- One of two side plates that hold a small camera in a multirotor's nose. The pilot sets its tilt by hand.
- Datum: the camera's pivot, x aft, z up, in mm.
- Camera: 9 g. Its side has M2 threads at the pivot and 5.5 behind it, level with the pivot when the camera looks straight ahead.
- Tilt: from level to 40 degrees nose up, with a positive end at both. It must stay where set, under vibration.
- Lower deck: top face at z = -18, 1.5 thick.
- Upper deck: underside at z = 18.5, 2 thick.
- Each deck has a slot centred on x = 0, 2.3 wide with a straight length of 8.3.
- Outdoors, -20 to +40 °C.
- 2,000 a year.

A 9 g camera asks little of its side plates, so 2 mm phenolic laminate is enough, routed flat.

Tabs 8 mm wide fill the thickness of each deck, and the decks trap the cheek without screws of its own. Round reliefs of 1.1 mm radius at the tab roots let the shoulders seat, since a round cutter can't leave a sharp inner corner.

The pivot screw passes a 2.4 mm hole. A second screw runs in a curved slot, 2.2 mm wide at 5.5 mm radius. The slot is shortened for its 0.2 mm of play, so the screw stops at 0 and 40 degrees when the pivot screw sits central in its hole. That hole leaves the pivot screw 0.2 mm each way, which can shift either stop by about 2 degrees. Tightening both screws clamps the cheek against the camera, and friction holds the tilt.

The plate is 24 mm wide at the decks and 19 mm at mid-height, with a 10 x 5 mm window above and below the pivot. Between pivot hole and slot 3.2 mm remains.

The part in build123d (millimetres):

```python
"""Camera cheek. Drawn flat, with the camera's pivot at the origin: x aft, y up (the brief's z), thickness along z."""

import math
from build123d import *

M2 = 2
M2_CLEAR = 2.4
SHAFT_TOP = 46
ARM_T = 10
SHEET_T, PLATE_T = 1.5, 2  # aluminium, laminate
MID = SHAFT_TOP + SHEET_T + ARM_T / 2
FLOOR, ARM_TOP = MID - ARM_T / 2, MID + ARM_T / 2
DECK = ARM_TOP + SHEET_T
POST_H = 25
ROOF = DECK + POST_H
CAMERA_Z = 65.5
TILT_RANGE = (0, 40)
STOP_R, STOP_SLOT = 5.5, 2.2  # a second screw in a curved slot ends the tilt
CHEEK_L = 24
CHEEK_WAIST = 2.5
CHEEK_WINDOW = (10, 5)
TAB_L = 8
RELIEF_R = 1.1

low, high = FLOOR - CAMERA_Z, ROOF - CAMERA_Z
middle, tab = (low + high) / 2, TAB_L / 2
with BuildPart() as cheek:
    with BuildSketch() as plan:
        with BuildLine():
            for s in (1, -1):
                ThreePointArc((s * CHEEK_L / 2, low), (s * (CHEEK_L / 2 - CHEEK_WAIST), middle), (s * CHEEK_L / 2, high))
            for z, tab_h in ((low, -SHEET_T), (high, PLATE_T)):
                Polyline((-CHEEK_L / 2, z), (-tab, z), (-tab, z + tab_h), (tab, z + tab_h), (tab, z), (CHEEK_L / 2, z))
        make_face()
        with Locations(*[(s * (tab + RELIEF_R), z) for s in (1, -1) for z in (low, high)]):  # lets the shoulders seat
            Circle(RELIEF_R, mode=Mode.SUBTRACT)
        with Locations((0, high - 7), (0, low + 7)):
            SlotOverall(*CHEEK_WINDOW, mode=Mode.SUBTRACT)
        Circle(M2_CLEAR / 2, mode=Mode.SUBTRACT)
        short = math.degrees((STOP_SLOT - M2) / 2 / STOP_R)
        with BuildLine(mode=Mode.PRIVATE):
            swing = CenterArc((0, 0), STOP_R, short - TILT_RANGE[1], TILT_RANGE[1] - TILT_RANGE[0] - 2 * short)
        SlotArc(swing, STOP_SLOT, mode=Mode.SUBTRACT)
    extrude(amount=PLATE_T)

result = cheek.part
```
